Please design the lower end plate of an upright water cooler. It closes a stainless shell of 91 mm bore and 2 mm wall, which holds house water at up to 10 bar.

Positions are x, y in mm from the shell's axis:

- Water enters at 0, 0 through a boss with a 17 mm spigot.
- Two copper oil tubes of 6.35 mm pass through at -20.7, -20.4 and at -23.6, 31.4. Both must be sealed against the water.
- On the inner face stands a stainless tube, 38 mm across, centred at -0.4, -2.0. It spreads the incoming water, so its footing must be flat.

The joints must stay tight for years without service. One plate goes into each unit, and we make 400 units a year.

Water at 10 bar pushes on this plate with 1 MPa × π/4 × 91² = 6.5 kN. It is a flat disc 5 mm thick. Taken as a solid plate clamped at its rim, it sees 0.75 × 1 × (45.5 / 5)² = 62 MPa, which 304 stainless carries easily. The same steel resists the water and welds to shell, boss and inner tube.

A laser cuts the outline and the middle hole. The disc is 90.6 mm across, so it drops into the shell with 0.2 mm all round, and the weld closes that gap. The middle hole is 17.2 mm for the boss's spigot.

The oil tubes are brazed, and braze needs a narrow, even gap to be drawn in. Their holes are therefore drilled in a jig to 6.45 mm, 0.05 mm a side. The outer one leaves 2.8 mm of plate to the rim.

CAD program (CadQuery, mm):

```python
"""Cooler bottom plate."""

from math import cos, radians, sin
import cadquery as cq


def polar(r, angle):
    return cq.Vector(r * cos(radians(angle)), r * sin(radians(angle)), 0)


SOCKET_14 = 6.45
FIT_UP = 0.2  # gap on each side between unmachined pieces that are welded together
COOLER_D = 95
COOLER_T = 2
COOLER_PLATE_T = 5
GAS_COIL_OFF = 2
OIL_COIL_R, OIL_SWEEP, OIL_LEADS, OIL_COIL_ANGLE = 22.25, 33 * 360 - 190, (16, 34), 258
GAS_PORT_ANGLES = (258, 78)
COILS = polar(GAS_COIL_OFF, GAS_PORT_ANGLES[0])  # from the cooler's axis
BOSS_SPIGOT = 17


def coil_corners(centre, start, radius, angle, leads):
    """The corners of the elbows at a coil's lower and upper end, in plan."""
    ends = zip((start, start + angle), (90, -90), leads)
    return [centre + polar(radius, a) - polar(lead, a + back) for a, back, lead in ends]


OIL_PORTS = coil_corners(COILS, OIL_COIL_ANGLE, OIL_COIL_R, OIL_SWEEP, OIL_LEADS)

result = (
    cq.Workplane("XY")
    .circle(COOLER_D / 2 - COOLER_T - FIT_UP)
    .circle(BOSS_SPIGOT / 2 + 0.1)
    .pushPoints([port.toTuple()[:2] for port in OIL_PORTS])
    .circle(SOCKET_14 / 2)
    .extrude(COOLER_PLATE_T)
)
```
